A servo motor bolts to a gearhead through this piece, which is changed when the motor changes. All heights are in mm from the motor's mounting face.

- Motor: pilot 110 j6, 3.5 high; four M8 screws on a 130 circle at 45°.
- The motor's shaft is gripped in a rigid hub, which already centres it.
- Gearhead: end face at 25.5 with a 109.97 pilot, which runs up to a 115 shoulder at 40. It has four M5 threads on a 100 circle, first at 22.5°.
- Inside, a clamp turns between 5.5 and 24.5 and sweeps a diameter of 68.
- The clamp's screw lies at height 15, parallel to y at x = +24. A 6 mm key must reach it from +y with the motor in place, and dirt must stay out in service.
- Peak motor torque 60 N m, reversing. 800 a year.

Two round pilots inside a square block suit 120 mm aluminium bar: saw it, turn both pilots, then drill and tap.

The shaft is already centred by its hub, so a tight motor pilot would fight it. The recess therefore has 0.05 mm of clearance and is 4.5 mm deep for the 3.5 mm pilot. The gearhead pilot fits with 0.03 mm. A 72 mm bore clears the turning clamp by 2 mm.

Four M5 screws go in from the motor side, on conical washers that spread their load on the aluminium. At 9 kN each, friction holds 4 x 9 x 0.15 x 0.05 = 0.27 kN m, against 0.06. Their 12 mm counterbores cut about 1 mm into the recess wall; I accept that, as the recess locates nothing closely.

A hole in line with the clamp screw lets the key in and is tapped M16 x 1.5 for a plug, whose head sinks flush in a 22 mm spot face.

CAD program (FreeCAD, mm):

```python
"""Motor adapter."""

import math
import FreeCAD as App
import Part
from FreeCAD import Vector

Z_NECK = 40  # the gearhead's 115 shoulder
Z_ADAPTER = 37.5  # top of the adapter's square
Z_END = 25.5  # end face of the gearhead
Z_HUB = 5.5  # lower end of the clamping hub
EDGE = 0.5  # usual edge break
DRILL_POINT = 140


def circle(diameter, count, start=0):
    """Evenly spaced points on a pitch circle."""
    angles = [math.radians(start + 360 * k / count) for k in range(count)]
    return [Vector(diameter / 2 * math.cos(a), diameter / 2 * math.sin(a), 0) for a in angles]


PLUG_HEAD = 3
SPRING_WASHER = (5.3, 11, 1.2)
CLEARANCE = {4: 4.5, 5: 5.5, 6: 6.6, 8: 9}  # ISO 273, medium
ADAPTER_PILOT_D = 110
ADAPTER_SCREWS = circle(100, 4, 22.5)
CLAMP_T = 19
CLAMP_X = 24
Z_CLAMP = Z_HUB + CLAMP_T / 2
ADAPTER_W, ADAPTER_CORNER, ADAPTER_RIM_D, ADAPTER_BORE_D = 120, 7, 117, 72
MOTOR_PILOT_D, MOTOR_PILOT_PLAY, MOTOR_PILOT_DEPTH, MOTOR_CIRCLE = 110, 0.05, 4.5, 130  # the recess is F7, so the hub centres the motor
# a hole tapped to depth in a drilled one: d, depth, drill, reach, pitch
MOTOR_THREAD, MOTOR_HOLES = (8, 16, 6.8, 20, 1.25), circle(MOTOR_CIRCLE, 4, 45)
Z_ADAPTER_RIM, Z_ADAPTER_SCREW, ADAPTER_SPOT_D = Z_NECK - 0.2, Z_END - 10, 12
RIM_FILLET = 1.2
ACCESS_SPOT_D, ACCESS_HOLE = 22, (16, 18, 14.5, 53, 1.5)  # at the rear, in line with the clamp screw


def section():
    """Half the section of the turned piece."""
    outside = ADAPTER_W / 2 - 0.1
    rim = ADAPTER_RIM_D / 2
    pilot = ADAPTER_PILOT_D / 2
    bore = ADAPTER_BORE_D / 2
    recess = (MOTOR_PILOT_D + MOTOR_PILOT_PLAY) / 2

    fillet_start = Vector(rim + RIM_FILLET, 0, Z_ADAPTER)
    fillet_end = Vector(rim, 0, Z_ADAPTER + RIM_FILLET)
    inset = RIM_FILLET * (1 - math.sqrt(0.5))
    fillet_middle = Vector(rim + inset, 0, Z_ADAPTER + inset)

    outline = Part.makePolygon([
        fillet_end,
        Vector(rim, 0, Z_ADAPTER_RIM - EDGE),
        Vector(rim - EDGE, 0, Z_ADAPTER_RIM),
        Vector(pilot + EDGE, 0, Z_ADAPTER_RIM),
        Vector(pilot, 0, Z_ADAPTER_RIM - EDGE),
        Vector(pilot, 0, Z_END),
        Vector(bore + EDGE, 0, Z_END),
        Vector(bore, 0, Z_END - EDGE),
        Vector(bore, 0, MOTOR_PILOT_DEPTH + EDGE),
        Vector(bore + EDGE, 0, MOTOR_PILOT_DEPTH),
        Vector(recess, 0, MOTOR_PILOT_DEPTH),
        Vector(recess, 0, EDGE),
        Vector(recess + EDGE, 0, 0),
        Vector(outside, 0, 0),
        Vector(outside, 0, Z_ADAPTER),
        fillet_start,
    ])
    fillet = Part.Arc(fillet_start, fillet_middle, fillet_end).toShape()
    return Part.Face(Part.Wire(outline.Edges + [fillet]))


def cutter(hole, mouth, direction):
    """What a blind hole takes away, from its mouth to its drill point."""
    d, depth, drill, reach = hole[:4]
    point = drill / 2 / math.tan(math.radians(DRILL_POINT / 2))
    tool = Part.makeCylinder(d / 2, depth, mouth, direction)
    return tool.multiFuse([
        Part.makeCylinder(drill / 2, reach, mouth, direction),
        Part.makeCone(drill / 2, 0, point, mouth + direction * reach, direction),
    ]).removeSplitter()


UP = Vector(0, 0, 1)
FORWARD = Vector(0, -1, 0)

w = ADAPTER_W / 2
c = w - ADAPTER_CORNER
square = Part.Face(Part.makePolygon([
    Vector(w, -c, 0), Vector(w, c, 0), Vector(c, w, 0), Vector(-c, w, 0),
    Vector(-w, c, 0), Vector(-w, -c, 0), Vector(-c, -w, 0), Vector(c, -w, 0),
    Vector(w, -c, 0),
]))
adapter = square.extrude(Vector(0, 0, Z_ADAPTER))
adapter = adapter.cut(Part.makeCylinder(ADAPTER_RIM_D / 2, Z_ADAPTER + 2, Vector(0, 0, -1)))
adapter = adapter.fuse(section().revolve(Vector(0, 0, 0), UP, 360)).removeSplitter()

for p in MOTOR_HOLES:
    adapter = adapter.cut(cutter(MOTOR_THREAD, p, UP))

for p in ADAPTER_SCREWS:
    spot_depth = Z_ADAPTER_SCREW + SPRING_WASHER[2]
    screw = Part.makeCylinder(CLEARANCE[5] / 2, Z_END, p, UP)
    spot = Part.makeCylinder(ADAPTER_SPOT_D / 2, spot_depth + 1, p - UP, UP)
    adapter = adapter.cut(screw.fuse(spot))

rear = Vector(CLAMP_X, ADAPTER_W / 2, Z_CLAMP)
adapter = adapter.cut(Part.makeCylinder(ACCESS_SPOT_D / 2, PLUG_HEAD, rear, FORWARD))
adapter = adapter.cut(cutter(ACCESS_HOLE, rear, FORWARD))

result = adapter.removeSplitter()
Part.show(result)
```
